We need a small hub that joins a robot's upright neck axle to the lever that swings its head.

- The neck axle is a 4.8 mm cross with 1.85 mm arms, and passes right through. Its centre is the datum.
- The lever is two beams, one each side, with inner faces 4.1 mm from the datum. Two horizontal friction pins run square to the beams, 8 mm ahead of the axle and 8 mm behind it, all at one height.
- System pin hole: 4.9 mm, with a 6.2 mm counterbore for the pins' 6.0 mm collar, which reaches to 3.3 mm from the datum.
- Bushes sit on the axle above and below, with their faces 4.1 mm from the pins' height.
- Torque: 0.4 N m for up to a second, if someone holds the head at mid-swing.
- Quantity: 60,000 a year. Pushed together by hand.

Three holes in a row of 8 mm pitch do it: an upright cross between two crosswise round holes. Turning the outer two by 90 degrees lets one piece join axle and pins, where plain beams would need an extra connector.

The block is 23.4 mm long, 7.4 wide and 7.8 high, so it clears the lever's beams by 0.4 mm a side and the bushes by 0.2. Its ends are round, so each pin hole is closed all round over the middle 5.5 mm. Between cross and pin holes 3.2 mm of wall remains.

The cross carries the torque on its four arms. 400 N mm at a radius of 1.65 mm is about 60 N an arm, and over 1.5 x 5.6 mm that is 7 MPa, which ABS takes. Two tips grip by 0.04 mm to hold the axle lengthwise.

The mould parts through the middle and forms the cross; two slides form the crosswise holes.

The part in CadQuery (millimetres):

```python
"""Neck block. The origin is the middle of one outer pin hole; the neck axle, the brief's datum, stands along z at x = 8."""

import math
import cadquery as cq

GRID = 8  # holes and studs of the common pin-and-beam system
PLAY = 0.1  # off each face
HALF = GRID / 2 - PLAY  # half a beam's thickness
BEAM_R = 3.7
DRAFT = 0.6
LAND = 2.8  # a seat that grips is this long, without draft
GRIP = 0.04  # interference of pins, axles and studs; the system's moulds must hold these sizes to 0.01
CROSS_ROOM = 0.06  # a cross hole grips two opposite tips of its axle, and is so much wider elsewhere
HOLE_D, COUNTERBORE_D, COUNTERBORE = 4.9, 6.2, 0.8
AXLE_D, AXLE_ARM = 4.8, 1.85


def slab(length, half):
    """A beam's outline from its first hole, at the origin, along x, drawn up and down with draft, from a parting at z = 0."""
    return (
        cq.Workplane("XY")
        .center(length / 2, 0)
        .slot2D(length + 2 * BEAM_R, 2 * BEAM_R)
        .extrude(half, taper=DRAFT)
        .mirror("XY", union=True)
    )


def cross(z, grow=0, room=0):
    """The section of the system's cross axle. A hole for it has room everywhere but at the two tips on x."""
    a = (AXLE_ARM + grow + room) / 2
    rx, ry = (AXLE_D + grow) / 2, (AXLE_D + grow + room) / 2
    x, y = math.sqrt(rx**2 - a**2), math.sqrt(ry**2 - a**2)
    return (
        cq.Workplane("XY", origin=(0, 0, z))
        .moveTo(x, -a)
        .threePointArc((rx, 0), (x, a))
        .lineTo(a, a)
        .lineTo(a, y)
        .threePointArc((0, ry), (-a, y))
        .lineTo(-a, a)
        .lineTo(-x, a)
        .threePointArc((-rx, 0), (-x, -a))
        .lineTo(-a, -a)
        .lineTo(-a, -y)
        .threePointArc((0, -ry), (a, -y))
        .lineTo(a, -a)
        .close()
        .val()
    )


def pin_hole(half=HALF):
    """The system's round hole, along y, with a lead-in and a counterbore at each end."""
    floor, r, big = half - COUNTERBORE, HOLE_D / 2, COUNTERBORE_D / 2
    side = [(r, floor - 0.3), (r + 0.2, floor), (big, floor), (big + 0.04, half + PLAY), (0, half + PLAY)]
    return (
        cq.Workplane("XY")
        .polyline([(x, -y) for x, y in side[::-1]] + side)
        .close()
        .revolve(360, (0, 0, 0), (0, 1, 0))
    )


def cross_hole(half=HALF):
    """Grips a cross axle in its middle, and opens toward both ends."""
    side = [(LAND, -GRIP), (half + PLAY, 0.3 - CROSS_ROOM)]
    stations = [(-z, grow) for z, grow in side[::-1]] + side
    core = cq.Solid.makeLoft([cross(z, grow, CROSS_ROOM) for z, grow in stations], True)
    return cq.Workplane(obj=core)


holes = "y+y"

result = slab(GRID * (len(holes) - 1), HALF)
for k, letter in enumerate(holes):
    hole = cross_hole() if letter == "+" else pin_hole()
    result = result.cut(hole.translate((GRID * k, 0, 0)))
```
